A track tensioner has a coil spring caged on a rod, and each end of the spring needs a seat. One design should serve both ends.

The spring has 14 mm wire and is 76 mm outside, so 48 mm inside. The rod is 30 mm in diameter. At the front, the seat bears on the rod's head, 40 mm in diameter. At the rear it bears on a fixed plate with a 21 mm hole, through which only the rod's thinner tail passes. At rest the 30 mm part of the rod ends 15 mm short of that plate; at full recoil it touches it.

The spring presses with 6.4 kN at rest and 9.45 kN at full recoil. The seat must keep the spring centred and off the rod throughout. Keep within 88 mm diameter. Mud and water get in. Volume: 240 a year.

What decides this part is the rear end at rest, where the rod's full diameter stops 15 mm before the plate. A plain washer would lose its guide there. I make the seat 24 mm long in all, so about 8 mm of it, between the chamfers, still rides on the rod.

It is a flange with a spigot, turned and parted off from free-cutting steel bar, faced to length, then zinc plated. The flange is 76 mm across, to match the spring, and 8 mm thick. The spigot is 46 mm, 1 mm clear of the spring all round, and chamfered by 2 mm so that the coil finds its way on. The bore is 30.4 mm, a free sliding fit, with chamfers at both ends.

At the front, the load comes in at the wire's mean diameter of 62 mm, 8 mm outside the spigot. That bends the flange with 9,450 × 8 / (π × 46) = 523 N mm per mm, or 49 MPa at 8 mm thickness.

CAD program (CadQuery, mm):

```python
"""Spring seat."""

import cadquery as cq

LEAD_IN = 0.5
SPRING_D = 76
SPRING_SEAT_T, SPRING_SPIGOT, SPRING_SEAT_BORE = 8, (46, 16), 30.4

bore, (spigot_d, spigot_l) = SPRING_SEAT_BORE / 2, SPRING_SPIGOT
spigot, top = spigot_d / 2, SPRING_SEAT_T + spigot_l

result = (
    cq.Workplane("XZ")
    .polyline([
        (bore + 2 * LEAD_IN, 0),
        (SPRING_D / 2, 0),
        (SPRING_D / 2, SPRING_SEAT_T),
        (spigot, SPRING_SEAT_T),
        (spigot, top - 2),
        (spigot - 2, top),
        (bore + LEAD_IN, top),
        (bore, top - LEAD_IN),
        (bore, 2 * LEAD_IN),
    ])
    .close()
    .revolve(360, (0, 0, 0), (0, 1, 0))
)
```
